Under a charcoal grill, a flat air slider is pulled out toward the user. This part joins the grill's two feet at the front and guides the slider there. The datum is the level plane of the feet's undersides, in which the slider's blade also runs.

- Feet: 4.5 mm holes 140 mm apart, 70 mm in front of the grill's middle; flat undersides from 56 to 85 mm off the centreline.
- Above the plane, the feet's bends bulge inward to 104 mm apart.
- Blade: 95 mm wide, 1 mm thick, travel 90 mm. Its front corners, rounded to a 10 mm radius, enter the guide from behind on every pull.
- Wide open, the blade's tail is 40 mm in front of the middle, with up to 1 mm of play a side. Skew must stay under 3°.
- The feet carry 25 N each and must keep their distance.
- Outdoors, ash and heat; 2,000 a year.

Because the blade runs in the plane of the feet's undersides, a flat strip screwed beneath them supports it at the right height without spacers. The strip is 160 × 20 mm, DC01 of 1.5 mm, laser cut, folded, tumbled to take off the burrs, and painted.

Two ears fold up from its front edge, 96 mm apart inside, so the blade has 0.5 mm a side. Its rounded corners lead it in between them. With 1 mm of play at the tail, about 42 mm behind, the skew is at most atan(1.5 / 42) = 2°.

The ears are only 3.5 mm wide. Together they measure 103 mm over the outside, which just passes between the feet's bends at 104 mm. They stand 6 mm above the strip, well over the 1 mm blade, so it can't climb out in normal use. Both bend in one stroke.

The part in CadQuery (millimetres):

```python
"""Guide strip. z = 0 is its underside; the feet's undersides lie on its top face, at z = 1.5. y points toward the user, from the line of the holes."""

import math

import cadquery as cq

HEAVY = 1  # radius of the ears' top corners
STRIP = 1.5  # sheet thickness
CORNER_R = 2
PLAY = 1  # between folded, painted pieces that slide
M4_CLEAR = 4.5
GUIDE_L = 160
GUIDE_W = 20
GUIDE_PITCH = 140
GUIDE_EAR_W, GUIDE_EAR_H = 3.5, 4.5  # an ear each side of the blade
BLADE_W = 95

bend_r = 2 * STRIP  # outside radius; the inside radius is one thickness
ear_top = bend_r + GUIDE_EAR_H
c45 = math.cos(math.radians(45))

strip = (
    cq.Workplane("XY")
    .rect(GUIDE_L, GUIDE_W)
    .extrude(STRIP)
    .edges("|Z")
    .fillet(CORNER_R)
    .faces(">Z")
    .workplane()
    .pushPoints([(-GUIDE_PITCH / 2, 0), (GUIDE_PITCH / 2, 0)])
    .hole(M4_CLEAR)
)

ear = (
    cq.Workplane("YZ", origin=((BLADE_W + PLAY + GUIDE_EAR_W) / 2, GUIDE_W / 2, 0))
    .moveTo(0, 0)
    .threePointArc((bend_r * c45, bend_r * (1 - c45)), (bend_r, bend_r))
    .lineTo(bend_r, ear_top)
    .lineTo(STRIP, ear_top)
    .lineTo(STRIP, bend_r)
    .threePointArc((STRIP * c45, bend_r - STRIP * c45), (0, STRIP))
    .close()
    .extrude(GUIDE_EAR_W / 2, both=True)
    .faces(">Z")
    .edges("|Y")
    .fillet(HEAVY)
)

result = strip.union(ear).union(ear.mirror("YZ"))
```
